A hinged splash guard of 2 mm stainless sheet is balanced by torsion springs round its hinge line, and each spring's free leg needs an anchor on the back of the guard. The leg is straight 4.5 mm wire. It runs parallel to the sheet, with its centre 34 mm behind the sheet's back face, and is to be held 85 mm from the hinge axis. It pulls the anchor straight away from the sheet, with 40 N when the guard is shut and 75 N when open. A fitter winds the spring by hand with the guard already hung, and the leg must not jump out afterwards. The place is wet. Yearly need: 480.

The leg has to go in sideways under tension and then lock itself, which suggests a hook with a bent way in. It is cut by laser from 6 mm stainless 304 and welded by its edge to the guard.

The plate is 24 mm wide and reaches 46 mm back from the sheet. A 6 mm slot enters from one side, turns, and runs on toward the rear. The fitter pushes the wire in, lets go, and the spring draws it to the slot's end. To escape, the wire would have to move about 11 mm against the spring.

The slot's end puts the wire's centre 34 mm from the sheet. At the entry only one limb, 9 x 6 mm, carries the load. With 75 N acting 7.5 mm to its side, the stress is about 8 MPa. The width is there for handling and welding, not for strength. The rear corners are rounded to 6 mm to spare the hands that clean behind the guard.

CAD program (FreeCAD, mm):

```python
"""Spring keeper. A hook behind the guard, into which a spring's leg is wound; from the middle of the leg."""

import math

import FreeCAD as App
import Part
from FreeCAD import Vector

SHEET = 2
HEAVY = 6
GUARD_Y = 45
HINGE_Y = 66
WIRE_D = 4.5
COIL_R = 15
KEEPER_HALF = 12


def outline(corners):
    """A face through corners (u, v) or (u, v, radius)."""
    points = [Vector(corner[0], corner[1], 0) for corner in corners]
    edges, starts, ends = [], [], []
    for i, (u, v, *radius) in enumerate(corners):
        point = points[i]
        if not radius:
            starts.append(point)
            ends.append(point)
            edges.append(None)
            continue
        back = (points[i - 1] - point).normalize()
        ahead = (points[(i + 1) % len(points)] - point).normalize()
        angle = back.getAngle(ahead) / 2
        reach = radius[0] / math.tan(angle)
        inward = (back + ahead).normalize()
        middle = point + inward * (radius[0] / math.sin(angle) - radius[0])
        starts.append(point + back * reach)
        ends.append(point + ahead * reach)
        edges.append(Part.Arc(starts[-1], middle, ends[-1]).toShape())
    loop = []
    for i, arc in enumerate(edges):
        loop.append(Part.LineSegment(ends[i - 1], starts[i]).toShape())
        if arc:
            loop.append(arc)
    return Part.Face(Part.Wire(loop))


def pad(corners, depth):
    return outline(corners).extrude(Vector(0, 0, depth))


half, root, slot, crook = KEEPER_HALF, GUARD_Y + SHEET - HINGE_Y - COIL_R, HEAVY / 2, WIRE_D / 2
part = pad([(-half, root), (half, root), (half, half, 6), (-half, half, 6)], HEAVY)
part = part.cut(pad([(half, -half - slot), (half, slot - half), (slot, slot - half, 2), (slot, crook, 2), (-slot, crook, 2), (-slot, -half - slot, 2)], HEAVY))

result = part.removeSplitter()
Part.show(result)
```
